Four bevel-gear shafts in a robot's wrist each run in a removable sleeve, and one design must serve all four places. Lengths count from where the gear axes meet, or in one place from 37 mm outside it. Two ball bearings, 20 x 42 x 12 mm, lie at 55 to 67 and 81 to 93 mm. The housing has a 75 mm bore that ends in a flat land at 80 mm, the floor of a recess 100 mm across, with four M5 threads on an 87 mm circle; a shim of 0.7 to 1.3 mm on the land sets the gear. The gear's rim ends at 30 mm, and its 26 mm hub at 40. In one of the other places the sleeve also sticks out into a tilting part and carries a support bearing, 50 x 72 x 12 mm, at 32 to 44 mm with up to 10 kN. A lip seal for 75 mm runs on it at 52 mm, and grease must not pass between sleeve and housing. 6,000 a year.

One sleeve for four places means that each has the features of the busiest one. It is turned from C45, and the bearing seats and the pilot are ground in one holding, so that gear, bearings and housing share an axis.

- **Inside:** two 42 mm seats with a 37 mm land between them, from 67 to 81 mm. Each bearing goes in from its own end and stops there.
- **Pilot:** 74.98 mm outside, sliding in the 75 bore. It is also the seal's track, and a 30° cone from 70 mm leads it through the lip. Soft C45 would wear under the lip, so the track is induction-hardened to at least 45 HRC, from 50 to 56 mm, before it is ground. A groove at 73 mm takes an O-ring.
- **Flange:** 98 mm across and 5 thick, its underside at 81 mm for a 1 mm shim.
- **Nose:** 50 mm outside, from 32 to 44 mm, for the support bearing, which stops on a 56 mm shoulder. Its 44 mm bore clears the gear's hub and lets the first bearing through, with 3 mm of wall left.

The model, in CadQuery:

```python
"""Cartridge sleeve."""

import math
import cadquery as cq

SPIGOT_PLAY = 0.02
LEAD_IN = 0.5
CONE_ANGLE = 30  # the long lead-in through a lip seal (ISO 6194) or into a spline
CLEAR = {3: 3.2, 4: 4.5, 5: 5.5, 6: 6.6, 8: 9, 10: 11, 12: 13.5, 16: 17.5, 20: 24}


def k5(d):
    """A ground shaft on which a bearing's inner ring is tight; the ring's own undersize is counted in."""
    return round(d + 0.0055 + 0.0013 * math.sqrt(d), 3)


def h7(d):
    """A bore into which a spigot or a bearing's outer ring slides."""
    return round(d + 0.0016 * math.sqrt(d), 3)


ORING_GROOVE = 2
ORING_GROOVE_W = 3.4
SHIM_T = 1  # nominal; chosen at assembly, under the flange, for the gear's backlash
SLEEVE_D = 75
SLEEVE_FLANGE_D = 98
SLEEVE_TIP = 45
SLEEVE_LAND = 80
CARTRIDGE_END = 93
SUPPORT_BORE = 50
SUPPORT_W = 12
SUPPORT_SHOULDER = SLEEVE_TIP - 1
SLEEVE_NOSE = SUPPORT_SHOULDER - SUPPORT_W
SLEEVE_RING_Z = 73  # only the sleeve that sticks out into the tilting part gets an O-ring

FLANGE_START = SLEEVE_LAND + SHIM_T
FLANGE_END = SLEEVE_LAND + 6

support_r = k5(SUPPORT_BORE) / 2
spigot_r = (SLEEVE_D - SPIGOT_PLAY) / 2
flange_r = SLEEVE_FLANGE_D / 2
collar_r = 56 / 2
cone_r = (SLEEVE_D - 5) / 2
cone_length = (spigot_r - cone_r) / math.tan(math.radians(CONE_ANGLE))

nose_r = 44 / 2
seat_r = h7(42) / 2
waist_r = 37 / 2

# (radius, z) lines, from the nose up
outside = [
    (support_r - LEAD_IN, SLEEVE_NOSE),
    (support_r, SLEEVE_NOSE + LEAD_IN),
    (support_r, SUPPORT_SHOULDER),
    (collar_r - LEAD_IN, SUPPORT_SHOULDER),
    (collar_r, SUPPORT_SHOULDER + LEAD_IN),
    (collar_r, SLEEVE_TIP),
    (cone_r, SLEEVE_TIP),
    (spigot_r, SLEEVE_TIP + cone_length),
    (spigot_r, FLANGE_START),
    (flange_r - LEAD_IN, FLANGE_START),
    (flange_r, FLANGE_START + LEAD_IN),
    (flange_r, FLANGE_END - LEAD_IN),
    (flange_r - LEAD_IN, FLANGE_END),
    (collar_r, FLANGE_END),
    (collar_r, CARTRIDGE_END - LEAD_IN),
    (collar_r - LEAD_IN, CARTRIDGE_END),
]
inside = [
    (nose_r + LEAD_IN, SLEEVE_NOSE),
    (nose_r, SLEEVE_NOSE + LEAD_IN),
    (nose_r, SLEEVE_TIP),
    (seat_r + LEAD_IN, SLEEVE_TIP),
    (seat_r, SLEEVE_TIP + LEAD_IN),
    (seat_r, 67),
    (waist_r + LEAD_IN, 67),
    (waist_r, 67 + LEAD_IN),
    (waist_r, 81 - LEAD_IN),
    (waist_r + LEAD_IN, 81),
    (seat_r, 81),
    (seat_r, CARTRIDGE_END - LEAD_IN),
    (seat_r + LEAD_IN, CARTRIDGE_END),
]

body = (
    cq.Workplane("XZ")
    .polyline(outside + inside[::-1])
    .close()
    .revolve(360, (0, 0, 0), (0, 1, 0))
)

# O-ring groove
groove = (
    cq.Workplane("XY", origin=(0, 0, SLEEVE_RING_Z - ORING_GROOVE_W / 2))
    .circle(SLEEVE_D / 2 + 1)
    .circle(SLEEVE_D / 2 - ORING_GROOVE)
    .extrude(ORING_GROOVE_W)
)

# screw holes through the flange
screws = (
    cq.Workplane("XY", origin=(0, 0, FLANGE_END + 1))
    .polarArray(43.5, 45, 360, 4)
    .circle(CLEAR[5] / 2)
    .extrude(-8)
)

result = body.cut(groove).cut(screws)
```
